- Driven jaw of a toy robot's left claw, closing on a 5 g sweet against a fixed jaw.
- Datum: the servo's output axis; "ahead" is toward the tip.
- It is turned by a servo horn lying in its plane, 1.4 mm thick. The horn has a hub of 7 mm diameter and an arm 15.5 mm long, tapering from 6 to 4 mm.
- It swings 45° each way. Behind the axis, a card band stands round it, with its nearest wall 6.1 mm to the side and its front edge 2 mm behind the axis.
- The fixed jaw lies 3.4 mm above. It hooks round the body side, its inner edge up to 12.5 mm from the centre line, and ends on that line 44 to 52 mm ahead.
- Reach at most 63 mm ahead, so that the lowered claw stays clear of the floor.
- The servo can apply 0.12 N·m.
- 200 a year, used indoors.

The horn must drive the jaw without screws in soft card. So the jaw is 1.5 mm corrugated card, cut with an opening in the horn's own outline and 0.05 mm play. The 1.4 mm horn lies within the card's thickness and pushes on the edges of the opening along its arm. A winding of masking tape only keeps it in.

The stem is 11.2 mm wide, which leaves 2 mm of card beside the hub. Its end is a half circle of 5.6 mm radius round the axis, so it passes the band's wall with 0.5 mm to spare. At 45° the stem's side clears the wall's front edge by about 0.1 mm.

The blade curves 20 mm to the outer side and returns across the centre line, 61 mm ahead. It closes round the sweet and crosses below the fixed jaw.

The flutes run along the stem. At stall, the tip pushes with 0.12/0.061 = 2 N. Just beyond the horn that gives 90/31 = 2.9 MPa, taken as solid card, and this has to be tested.

The part in CadQuery (millimetres):

```python
"""Moving sickle. Origin on the servo's output axis, at the jaw's underside; the tip points along -y.
The outline's distances ahead count from a line GRIP_REACH (25 mm) behind that axis."""

import cadquery as cq

CARD = 1.5  # E-flute corrugated card, drawn without its flutes
HORN_REACH = 15.5
HORN_ROOT_W = 6
HORN_TIP_W = 4
HUB_D = 7
GRIP_REACH = 25
MOVING_STEM_W = 11.2
JAW_NECK, JAW_HEEL, JAW_CORNER = 45, 53, 1
JAW_PLAY = 0.05  # round the horn that is let into a moving jaw
SICKLE = [(15, 48), (20, 56), (19, 66), (12, 76), (4, 83), (-5, 87), (-4, 79), (5, 71), (10.5, 60), (5, 55)]


def horn(play=0):
    """The horn's hub and arm, along x."""
    tip, root_r, tip_r = HORN_REACH - HORN_TIP_W / 2, HORN_ROOT_W / 2 + play, HORN_TIP_W / 2 + play
    arm = (
        cq.Workplane("XY")
        .moveTo(0, -root_r)
        .lineTo(tip, -tip_r)
        .threePointArc((tip + tip_r, 0), (tip, tip_r))
        .lineTo(0, root_r)
        .close()
        .extrude(CARD)
    )
    hub = cq.Workplane("XY").circle(HUB_D / 2 + play).extrude(CARD)
    return arm.union(hub)


half = MOVING_STEM_W / 2
root = GRIP_REACH
points = [(x, GRIP_REACH - ahead) for x, ahead in [(half, root), (half, JAW_NECK), *SICKLE, (-half, JAW_HEEL), (-half, root)]]

result = (
    cq.Workplane("XY")
    .polyline(points)
    .threePointArc((0, half), points[0])
    .close()
    .extrude(CARD)
    .edges("|Z")
    .edges("not >Y")
    .fillet(JAW_CORNER)
    .cut(horn(JAW_PLAY).rotate((0, 0, 0), (0, 0, 1), -90))
)
```
